Needed: 2,000 permanent axles a year for the wheel of a riding spur.

The stack, measured inward from the decorated face:

| Layer | Thickness | Hole |
|---|---|---|
| Nickel silver ornament | 0.91 mm | 5 mm |
| Near steel cheek | 2.37 mm | 4.6 mm |
| Slot with wheel | 3.2 mm | wheel bore 4.8 mm |
| Far steel cheek | 2.37 mm | 3.1 mm |

- The wheel is 2.66 mm thick and must still spin freely once the axle is secured.
- The ornament ends in a 4 mm radius round the axle, and the visible end must stay on it.
- Side loads on the wheel try to spread the cheeks with about 150 N.
- The visible end should match polished nickel silver and have nothing to snag.
- Rain, sweat and sand are normal.

Securing the axle must not squeeze the slot, so the journal carries a shoulder that bears on the inside of the far cheek. That puts the shoulder 0.91 + 2.37 + 3.2 = 6.48 mm under the head. Only the tail beyond it is peened, and the far cheek is clamped between shoulder and peened end.

The journal is 4.5 mm, 0.3 mm smaller than the wheel's bore. The tail fills its 3.1 mm hole and spreads to 5 mm outside. A 150 N spreading force puts 150 / 7.5 = 20 MPa into it.

The domed head is 7.2 mm across: wide enough to cover the 5 mm hole, and inside the ornament's 8 mm end. Its edge is only 0.4 mm high.

Stainless 304 is ductile enough to peen and polishes to match the silver. The piece is turned from rod, which suits the stepped shape. The program draws it as peened; it is turned with a straight tail, 3 mm across and 4.9 mm long, which holds the metal for the filled hole and the 5 mm end.

The part in CadQuery (millimetres):

```python
"""Rowel rivet. The head bears on z = 0; the peened tail fills its hole in the far cheek."""

import cadquery as cq

shank_t = 7.94
slot_w = 3.2
rivet_head_d, rivet_head_h, rivet_rim = 7.2, 2.6, 0.4
rivet_d = 4.5
journal_l = (shank_t + slot_w) / 2  # the rivet's shoulder bears inside the far cheek, so that peening can't close the fork
tail_hole_d = 3.1
tail_d, tail_h = 5, 1.5  # peened on the far cheek
overlay_t = 0.91

shoulder, grip = overlay_t + journal_l, overlay_t + shank_t


def dome_radius(d, h):
    """Radius of the sphere whose cap is d across and h high."""
    return (d**2 / 4 + h**2) / (2 * h)


rivet = (
    cq.Workplane("XZ")
    .moveTo(0, rivet_head_h)
    .radiusArc((rivet_head_d / 2, rivet_rim), dome_radius(rivet_head_d, rivet_head_h - rivet_rim))
    .lineTo(rivet_head_d / 2, 0)
    .lineTo(rivet_d / 2, 0)
    .lineTo(rivet_d / 2, -shoulder)
    .lineTo(tail_hole_d / 2, -shoulder)
    .lineTo(tail_hole_d / 2, -grip)
    .lineTo(tail_d / 2, -grip)
    .radiusArc((0, -grip - tail_h), dome_radius(tail_d, tail_h))
    .close()
    .revolve(360, (0, 0, 0), (0, 1, 0))
)

result = rivet
```
